Design the middle body of a hobby servo that passes through a 41 x 20.5 mm opening; dimensions run from the base (Z 0) and the case centre, with X toward the motor. Below it hang a 17 mm motor (X 10, front face Z 19.9, 4 mm boss, M1.6 screws at Y ±5), an 11 x 11 x 6.5 mm potentiometer (X −10.1, top Z 19.9, 3 mm shaft upward through a 5 mm collar 0.8 mm high) and a board with its top at Z 3.2; above it turn an output gear (X −10.1, 5 mm bore, Z 24.6 to 28.4, 57 N sideways), a 15.7 mm wheel (X 1, Z 22 to 23) and gears on 1.5 mm pins starting at X 1, Z 20.5 and X 10, Z 24.8, over a 3.5 mm pinion that ends at Z 23.5 (the gear at X 10 is hollow, 6.6 mm inside from Z 23.5 up, and rests at Z 26.8). Covers meet it at Z 1.7 and 24.5 (upper one 38.4 x 17.8 mm inside), four 2 mm screws pass at 35.6 x 15.2 mm, a rubber grommet's 6.9 x 3.1 mm neck, squeezed to 6.4 x 2.6 mm, leaves at −X, Z 3.8, and 100,000 are needed yearly.

Motor, sensor and gears must keep their distances, so one 1.2 mm deck carries them all. It is moulded in 30% glass-filled nylon, cored from both ends, with 1.1 mm lower walls and 0.6° of draft on the deep faces.

The output gear turns on a hollow post, 4.92 mm across for 0.08 mm of play. With 57 N at the middle of the bearing, bending is about 14 MPa. A flat on the post's foot lets the 15.7 mm wheel pass.

The pin at X 10 stands over the motor's pinion, so a 6 mm hood bridges the pinion, open on the side where the wheel meshes. Its seat is a light press; the pin at X 1 is a push fit and can be drawn.

Two snap hooks catch under the potentiometer, and ribs with crush beads stop it turning. Windows in the deck let the mould form the barbs without slides. Four side ribs end at the board's top face, and 0.8 mm tongues locate the upper cover.

The model, in FreeCAD:

```python
"""Middle case."""

import math
import FreeCAD as App
import Part
from FreeCAD import Vector

DRAFT, DEEP_DRAFT, SHUT_DRAFT = 1, 0.6, 3  # the last where the mould's halves shut on each other
WALL = 1.1
INSIDE_R = 0.35
PLAY, PILOT_PLAY = 0.12, 0.05  # above the potentiometer's collar, and of the top cover, motor and potentiometer on their spigots
JOURNAL_PLAY = 0.08
PIN_PRESS = 0.01
PUSH_PLAY = 0.02  # of the centre pin in the deck
BEAD_D, BEAD_CRUSH = 0.7, 0.04  # crush beads keep the potentiometer from turning
STAGES = [(0.3, 9, 51, 20, 0.4, 1), (0.3, 10, 50, 25, 0.25, 1.7), (0.5, 8, 28, 25, 0.3, 3), (0.6, 10, 27, 25, 0.15, 4.3)]
CENTRES = [module * (pinion + wheel) / 2 for module, pinion, wheel, *_ in STAGES]
OUTPUT_X = -10.1
CENTRE_X = OUTPUT_X + CENTRES[3]
MOTOR_X = CENTRE_X + CENTRES[0]
CASE_L, CASE_W, CORNER_R = 40.4, 20, 1.4
FOOT_Z, SEAM_Z = 1.7, 24.5
LIP, EYE, REBATE_Z = 0.85, 3.7, 2.6  # round the bottom cover's spigot
SCREW_PITCH = (35.6, 15.2)
SCREW_HOLE = 2.2
POST_R = 1.9
TONGUE_T, TONGUE_H, TONGUE_LS = 0.65, 0.8, (30, 9.6)  # locate the top cover
NOTCH_W, NOTCH_H, LEAD_Z = 6.4, 2.6, 3.8  # for the grommet
BOARD_Z = 2.4
BOARD_T = 0.8
BOARD_GAP = 0.2
BOARD_TOP = BOARD_Z + BOARD_T
LEDGE_XS, LEDGE_Y, LEDGE_T = (-12, 3), 7.8, 0.8  # the board lies between ribs of the case and pads of the bottom cover
MOTOR_Z = BOARD_TOP + BOARD_GAP
MOTOR_L = 16.5
MOTOR_BOSS_D = 4
MOTOR_SCREW_D = 1.6
MOTOR_SCREW_PITCH = 10
POT_SIZE = 11
POT_H = 6.5
POT_COLLAR_D = 5
POT_COLLAR_H = 0.8
POT_SHAFT_D = 3
DECK_Z, DECK_T = MOTOR_Z + MOTOR_L, 1.2
DECK_TOP = DECK_Z + DECK_T
DECK_RIB_W, DECK_RIB_H, POT_RIB_T, POT_RIB_H = 0.9, 0.5, 0.9, 3
HOOK_Y, HOOK_W, HOOK_T, HOOK_GAP, BARB, BARB_L, WINDOW_L = 2.8, 3, 0.8, 0.1, 0.35, 1.3, 1.1  # two snap hooks hold the potentiometer up
CATCH_ROOM = 0.15  # past the barbs, so that they spring in under the tallest potentiometer
POT_Z = DECK_Z - POT_H
CATCH_Z = POT_Z - CATCH_ROOM
POST_FOOT_D, POST_D, POST_TOP_Z, SHOULDER_Z = 6.6, 5, 28.4, 24.2  # the output gear's lower bearing
HOOD_D, HOOD_Z, HOOD_T, HOOD_MOUTH, HOOD_BOSS_D = 6, 23.8, 1, 0.85, 3.3  # over the motor pinion
PIN_D = 1.5
PIN_BOSS_D = 3.6
CENTRE_SEAT = 1.5
OUTER_SEAT = 2
FIRST_Z = 22
DRUM_HUB_Z = 26.8
CENTRE_PIN_Z, OUTER_PIN_Z = FIRST_Z - CENTRE_SEAT, DRUM_HUB_Z - OUTER_SEAT
COVER_L = 40.4
COVER_W = 19.8
COVER_WALL = 1


def lean(height, angle=DRAFT):
    """How far a drafted wall moves in over that height."""
    return abs(height) * math.tan(math.radians(angle))


def rectangle(length, width, z, radius=0, at=(0, 0)):
    """Level rectangular wire about a centre, with rounded corners if a radius is given."""
    signs = ((1, 1), (-1, 1), (-1, -1), (1, -1))
    centres = [Vector(at[0] + i * (length / 2 - radius), at[1] + j * (width / 2 - radius), z) for i, j in signs]
    if not radius:
        return Part.makePolygon(centres + centres[:1])
    outward = [Vector(0, radius, 0), Vector(-radius, 0, 0), Vector(0, -radius, 0), Vector(radius, 0, 0)]
    edges = []
    for n in range(4):
        edges.append(Part.makeCircle(radius, centres[n], Vector(0, 0, 1), 90 * n, 90 * n + 90))
        edges.append(Part.makeLine(centres[n] + outward[n], centres[(n + 1) % 4] + outward[n]))
    return Part.Wire(edges)


def drafted(length, width, z, height, angle, radius=0, at=(0, 0)):
    """Rectangular block from level z, up or down, narrowing by the angle or widening if it is negative."""
    inset = lean(height, angle)
    end = rectangle(length - 2 * inset, width - 2 * inset, z + height, radius - inset if radius else 0, at)
    return Part.makeLoft([rectangle(length, width, z, radius, at), end], True, True)


def peg(d, root, tip, at=((0, 0),), angle=DRAFT):
    """Round bosses or cored holes: d across at the level root, narrowing toward the level tip."""
    radii = [d / 2, d / 2 - lean(tip - root, angle)][:: 1 if tip > root else -1]
    feet = [Vector(x, y, min(root, tip)) for x, y in at]
    if angle:
        return [Part.makeCone(*radii, abs(tip - root), foot) for foot in feet]
    return [Part.makeCylinder(d / 2, abs(tip - root), foot) for foot in feet]


SCREW_SPOTS = [(i * SCREW_PITCH[0] / 2, j * SCREW_PITCH[1] / 2) for i in (-1, 1) for j in (-1, 1)]
MOTOR_SCREW_SPOTS = [(MOTOR_X, side * MOTOR_SCREW_PITCH / 2) for side in (-1, 1)]
LEDGE_SPOTS = [(x, side * CASE_W / 2) for x in LEDGE_XS for side in (-1, 1)]
OUTPUT_AXIS, CENTRE_AXIS, MOTOR_AXIS = [(OUTPUT_X, 0)], [(CENTRE_X, 0)], [(MOTOR_X, 0)]
NOTCH_TOP = LEAD_Z + NOTCH_H / 2


def corners(z, radius, height, angle):
    """The four corners of the case, each rounded about its screw."""
    size = 10
    x, y = [(pitch + size) / 2 - radius for pitch in SCREW_PITCH]
    return [drafted(size, size, z, height, angle, radius, (i * x, j * y)) for i in (-1, 1) for j in (-1, 1)]


def rebate_outline(gap):
    """Plan of the rebate for the bottom cover, with an eye round each screw, less a gap across."""
    wires = [rectangle(CASE_L - 2 * LIP - gap, CASE_W - 2 * LIP - gap, FOOT_Z, CORNER_R)]
    wires += [rectangle(EYE - gap, EYE - gap, FOOT_Z, CORNER_R, spot) for spot in SCREW_SPOTS]
    return [Part.Face(wire) for wire in wires]


def notch_outline(x, gap, low, high):
    """The lead's notch in the end wall between two levels, less a gap at each side."""
    half = [NOTCH_W / 2 - gap + lean(NOTCH_TOP - z, 3) for z in (low, high)]
    points = [Vector(x, -half[0], low), Vector(x, half[0], low), Vector(x, half[1], high), Vector(x, -half[1], high)]
    return Part.Face(Part.makePolygon(points + points[:1]))


def hook_windows():
    """The openings in the deck through which the mould reaches the barbs of the two hooks."""
    x = POT_SIZE / 2 + HOOK_GAP - WINDOW_L / 2
    return [drafted(WINDOW_L, HOOK_W, CATCH_Z, DECK_TOP - CATCH_Z, -SHUT_DRAFT, at=(OUTPUT_X + side * x, side * HOOK_Y))
            for side in (1, -1)]


def pinion_room():
    """The motor's pilot, whole all round, and the inside of the hood above it."""
    return (peg(MOTOR_BOSS_D + PILOT_PLAY, DECK_Z, DECK_TOP, MOTOR_AXIS, angle=0)
            + peg(MOTOR_BOSS_D + PILOT_PLAY, DECK_TOP, HOOD_Z, MOTOR_AXIS, angle=2))


# Room for motor, potentiometer and board
room = drafted(CASE_L - 2 * WALL, CASE_W - 2 * WALL, FOOT_Z, DECK_Z - FOOT_Z, DEEP_DRAFT, 0.5)
room = room.cut(corners(DECK_Z, POST_R + lean(DECK_Z - FOOT_Z, DEEP_DRAFT), FOOT_Z - DECK_Z, DEEP_DRAFT))
room = room.makeFillet(INSIDE_R, [e for e in room.Edges if e.CenterOfMass.z > DECK_Z - 0.01])
room = room.fuse([face.extrude(Vector(0, 0, REBATE_Z - FOOT_Z)) for face in rebate_outline(0)]).removeSplitter()
# Four ribs end in the board's seat
room = room.cut([drafted(LEDGE_T, CASE_W - 2 * LEDGE_Y, BOARD_TOP, DECK_Z - BOARD_TOP, -DEEP_DRAFT, at=spot) for spot in LEDGE_SPOTS])
# Two ribs, with two crush beads each, keep the potentiometer from turning
rib_y = (POT_SIZE + POT_RIB_T) / 2 + PILOT_PLAY
room = room.cut([drafted(POT_SIZE - 2, POT_RIB_T, DECK_Z, -POT_RIB_H, DRAFT, at=(OUTPUT_X, side * rib_y)) for side in (-1, 1)])
beads = [(OUTPUT_X + i * (POT_SIZE / 2 - 2), j * ((POT_SIZE + BEAD_D) / 2 - BEAD_CRUSH)) for i in (-1, 1) for j in (-1, 1)]
room = room.cut(peg(BEAD_D, DECK_Z, DECK_Z - POT_RIB_H, beads, angle=DEEP_DRAFT))

# Hooks: their barbs lead in at 30 degrees and catch under the potentiometer
hook_l = BARB + HOOK_GAP + HOOK_T - 2 * lean(BARB_L, SHUT_DRAFT)
hook_x = POT_SIZE / 2 - BARB + lean(BARB_L, SHUT_DRAFT) + hook_l / 2
points = [Vector(OUTPUT_X + side * (POT_SIZE / 2 - BARB + out), -CASE_W / 2, CATCH_Z - BARB_L + up) for side, out, up in
          ((-1, lean(BARB_L - 0.3, 30), 0), (1, lean(BARB_L - 0.3, 30), 0), (1, -lean(0.3, 30), BARB_L), (-1, -lean(0.3, 30), BARB_L))]
lead_in = Part.Face(Part.makePolygon(points + points[:1])).extrude(Vector(0, CASE_W, 0))
hooks = [drafted(hook_l, HOOK_W - 0.2, CATCH_Z - BARB_L, DECK_Z - CATCH_Z + BARB_L, -SHUT_DRAFT,
                 at=(OUTPUT_X + side * hook_x, side * HOOK_Y)).cut(lead_in) for side in (1, -1)]

# Well for the gears
tongue_top = SEAM_Z + TONGUE_H
spigot = [size - 2 * COVER_WALL - PILOT_PLAY for size in (COVER_L, COVER_W)]
well = drafted(spigot[0] - 2 * TONGUE_T, spigot[1] - 2 * TONGUE_T, tongue_top, DECK_TOP - tongue_top, DRAFT, 0.5)
well = well.cut(corners(DECK_TOP, POST_R + 0.3, tongue_top - DECK_TOP, DRAFT))
well = well.makeFillet(INSIDE_R, [e for e in well.Edges if e.CenterOfMass.z < DECK_TOP + 0.01])
well = well.cut([
    Part.makeBox(DECK_RIB_W, CASE_W, DECK_RIB_H, Vector(OUTPUT_X - DECK_RIB_W / 2, -CASE_W / 2, DECK_TOP)),
    Part.makeBox(CASE_L / 2, DECK_RIB_W, DECK_RIB_H, Vector(OUTPUT_X - CASE_L / 2, -DECK_RIB_W / 2, DECK_TOP)),
])

# Post: the output gear's lower bearing; its flat lets the first gear by
post = peg(POST_FOOT_D, DECK_TOP, SHOULDER_Z, OUTPUT_AXIS)[0]
post = post.cut(drafted(POST_D, 2 * POST_D, SHOULDER_Z, DECK_TOP + DECK_RIB_H - SHOULDER_Z, DEEP_DRAFT,
                        at=(OUTPUT_X + POST_D + 0.04, 0)))
post = post.fuse(peg(POST_D - JOURNAL_PLAY, SHOULDER_Z, POST_TOP_Z, OUTPUT_AXIS, angle=0)).removeSplitter()
post = post.makeChamfer(0.3, [e for e in post.Edges if e.CenterOfMass.z > POST_TOP_Z - 0.01])

# Hood: carries the outer pin above the motor pinion
hood_top = HOOD_Z + HOOD_T
mouth_x = MOTOR_X - HOOD_MOUTH
points = [Vector(x, -HOOD_D, z) for x, z in
          ((mouth_x, DECK_TOP), (MOTOR_X + HOOD_D, DECK_TOP), (MOTOR_X + HOOD_D, hood_top), (mouth_x + lean(hood_top - DECK_TOP), hood_top))]
hood = peg(HOOD_D, DECK_TOP, hood_top, MOTOR_AXIS)[0]
hood = hood.common(Part.Face(Part.makePolygon(points + points[:1])).extrude(Vector(0, 2 * HOOD_D, 0)))
hood = hood.fuse(peg(HOOD_BOSS_D, HOOD_Z, DRUM_HUB_Z, MOTOR_AXIS)).removeSplitter()

case = drafted(CASE_L, CASE_W, FOOT_Z, SEAM_Z - FOOT_Z, DEEP_DRAFT, CORNER_R)
case = case.fuse([
    drafted(TONGUE_LS[0], spigot[1], SEAM_Z, TONGUE_H, 10),
    drafted(spigot[0], TONGUE_LS[1], SEAM_Z, TONGUE_H, 10),
]).removeSplitter()
case = case.cut(room).cut(well)
case = case.fuse([post, hood] + hooks).removeSplitter()
# Seats and holes in the deck, screw holes and the lead's notch
case = case.fuse(peg(PIN_BOSS_D, DECK_TOP, FIRST_Z, CENTRE_AXIS)).removeSplitter()
case = case.cut(hook_windows()).cut(pinion_room())
for d, axis in ((MOTOR_BOSS_D, MOTOR_AXIS), (POT_COLLAR_D, OUTPUT_AXIS)):
    case = case.cut(peg(d + PILOT_PLAY + 0.6, DECK_Z, DECK_Z + 0.35, axis, angle=45))
case = case.cut(peg(MOTOR_SCREW_D + 0.2, DECK_Z, DECK_TOP, MOTOR_SCREW_SPOTS, angle=0))
case = case.cut(peg(POT_COLLAR_D + PILOT_PLAY, DECK_Z, DECK_Z + POT_COLLAR_H + PLAY, OUTPUT_AXIS, angle=0))
case = case.cut(peg(POT_SHAFT_D + 0.4, DECK_Z, POST_TOP_Z, OUTPUT_AXIS, angle=DEEP_DRAFT))
for d, mouth, floor, axis in ((PIN_D + PUSH_PLAY, FIRST_Z, CENTRE_PIN_Z, CENTRE_AXIS), (PIN_D - PIN_PRESS, DRUM_HUB_Z, OUTER_PIN_Z, MOTOR_AXIS)):
    case = case.cut(peg(d, mouth, floor, axis, angle=0))
    case = case.cut(peg(PIN_D + 0.4, mouth, mouth - 0.3, axis, angle=45))
case = case.cut(peg(SCREW_HOLE + 2 * lean(SEAM_Z - REBATE_Z, DEEP_DRAFT), SEAM_Z, REBATE_Z, SCREW_SPOTS, angle=DEEP_DRAFT))
case = case.cut(notch_outline(-CASE_L / 2 - 1, 0, FOOT_Z, NOTCH_TOP).extrude(Vector(3, 0, 0)))

result = case.removeSplitter()
Part.show(result)
```
